- Two robot joints each have a hub keyed on a motor shaft. This part keeps the hub from creeping off the shaft's end.
- It must also shut the hub's keyway, which opens at the end face. Grease stands outside that face, and the keyway would lead it under the shaft seal to the motor.
- Hub: Ø22 outside, Ø14 bore; keyway 5 mm wide, its floor 9.3 mm from the axis.
- Shaft: its end lies 0.5 mm below the hub's end face and has a central M5 thread, 12 mm deep.
- Turns with the shaft at up to 5,000 rpm, in grease.
- Quantity: 2,000 a year.

Clamping and sealing both happen on one flat face, so that face decides the part. It is turned from free-cutting steel bar with the bearing face cut first, then parted off and blackened.

The outside is Ø22, like the hub. A 0.5 mm chamfer on the hub side leaves a flat of 10.5 mm radius. The keyway's outer corners lie √(9.3² + 2.5²) = 9.6 mm from the axis, so 0.9 mm of flat still closes them off.

The shaft's end is 0.5 mm below the hub's face. A flat washer therefore presses on the hub and never on the shaft. At 3 mm thick it leaves an M5 × 12 screw 8.5 mm of thread in the shaft. The hole is 5.5 mm.

CAD program (build123d, mm):

```python
"""End washer."""

from build123d import *

CLEAR = {2.5: 2.9, 3: 3.4, 4: 4.5, 5: 5.5, 6: 6.6, 8: 9}
LEAD_IN = 0.5
WAVE_HUB = 22
END_WASHER_D = WAVE_HUB
END_WASHER_T = 3
UP = (Align.CENTER, Align.CENTER, Align.MIN)


def boss(d, z0, z1, at=((0, 0),), plane=Plane.XY, mode=Mode.ADD):
    with Locations(*[plane * Pos(u, v, min(z0, z1)) for u, v in at]):
        Cylinder(d / 2, abs(z1 - z0), align=UP, mode=mode)


def holes(d, z0, z1, at=((0, 0),), plane=Plane.XY):
    boss(d, z0, z1, at, plane, Mode.SUBTRACT)


with BuildPart() as washer:
    boss(END_WASHER_D, 0, END_WASHER_T)
    chamfer(washer.edges().sort_by(Axis.Z)[0], LEAD_IN)
    holes(CLEAR[5], 0, END_WASHER_T)

result = washer.part
```
